- Opens a hand tool's lever when the hand lets go.
- Datum (mm): the axis of a fixed 3 mm cross pin that holds the spring; x back, z up, tool latched.
- Lever: pivots at x = -11, z = 14.7. Its 6.6 wide web has its underside at x = 21.6, z = 14.8. From there it swings 24.4° up and 2.2° down.
- Body: a channel about 18 wide at the pin. Its floor is at z = -3.5 where x = 31, and a rib there stops anything from sliding back. Between pin and rib, two spare nosepieces, 8 thick, stand up through the floor on its middle line. Level with the pin, the first begins at x = 3.8; the second, at x = 23, reaches z = 9.
- Force: 1 to 15 N at the hand, 178 from the lever's pivot, over the whole swing.
- The spring goes in slack, before the lever.
- Grease and swarf. Yearly need: 20,000.

The room is a narrow channel with a cross pin, which suits a torsion spring: one leg on the floor, one under the lever. It is bent from 2 mm spring steel wire.

The coil has about 5.5 turns at 9 mm mean diameter and is some 16 mm wide, inside the 18 mm channel. It is wound up by 50° when latched, so it still pushes when the lever is fully open. That gives about 0.9 N·m, and 32 × 900/(π × 2³) = 1,150 MPa in the wire. At the hand I estimate 2 to 5 N over the swing, to be tested.

The fixed leg is 32.5 mm long and ends against the rib, which keeps the coil forward on its pin, 0.3 mm clear of the first spare nosepiece. The moving leg is 27 mm long, then turns 12 mm across, so the lever's web rests on a crossbar and can't slip off sideways. That bend has a 3 mm inside radius, 1.5 times the wire.

The model, in CadQuery:

```python
"""Spring, drawn latched and so wound up by 50°.

Bend it to its slack shape: the moving leg 50° further up, the coil 5.3 turns at 9.2 mm mean diameter.
Origin: on the coil's axis, 2 mm ahead of the pin's, at one end of the coil. x runs back along the fixed leg, y up, z across.
"""

from math import cos, pi, radians, sin, tan
import cadquery as cq

SPRING_WIRE, COIL_R, COIL_PITCH, COIL_TURNS = 2, 4.5, 2.6, 5
FIXED_LEG = 32.5
MOVING_LEG = 27
HOOK = 12
HOOK_R = 4
FIXED_RISE, LEG_RISE = 3.8, 20.8  # of the legs, to the floor and to the lever's web
COIL_WRAP = 360 * COIL_TURNS + 180 + FIXED_RISE - LEG_RISE
COIL_WIDTH = COIL_PITCH * COIL_WRAP / 360


def coil_point(t):
    a = radians(-90 - COIL_WRAP * t)
    return cq.Vector(COIL_R * cos(a), COIL_R * sin(a), COIL_WIDTH * t)


def coil_way(t, rise=COIL_PITCH / (2 * pi * COIL_R)):
    a = radians(-90 - COIL_WRAP * t)
    return cq.Vector(sin(a), -cos(a), rise).normalized()


def spring_path():
    """The coil lies about z; the fixed leg runs out along +x."""
    steps = round(COIL_WRAP / 45)
    handle = 4 / 3 * COIL_R * tan(radians(COIL_WRAP / steps / 4))
    leg = coil_way(1, rise=0)
    ways = [cq.Vector(-1, 0, 0), *[coil_way(k / steps) for k in range(1, steps)], leg]
    points = [coil_point(k / steps) for k in range(steps + 1)]

    edges = [cq.Edge.makeLine(cq.Vector(FIXED_LEG, -COIL_R, 0), points[0])]
    for k in range(steps):
        start, end = points[k], points[k + 1]
        edges.append(
            cq.Edge.makeBezier(
                [start, start + ways[k] * handle, end - ways[k + 1] * handle, end]
            )
        )

    knee = points[-1] + leg * MOVING_LEG
    bend_start = knee - leg * HOOK_R
    bend_end = knee - cq.Vector(0, 0, HOOK_R)
    edges += [
        cq.Edge.makeLine(points[-1], bend_start),
        cq.Edge.makeTangentArc(bend_start, leg, bend_end),
        cq.Edge.makeLine(bend_end, knee - cq.Vector(0, 0, HOOK)),
    ]
    return cq.Wire.assembleEdges(edges)


path = spring_path()
d = SPRING_WIRE

result = (
    cq.Workplane("ZY", origin=(FIXED_LEG, -COIL_R, 0))
    .circle(d / 2)
    .sweep(path, transition="transformed")
)
```
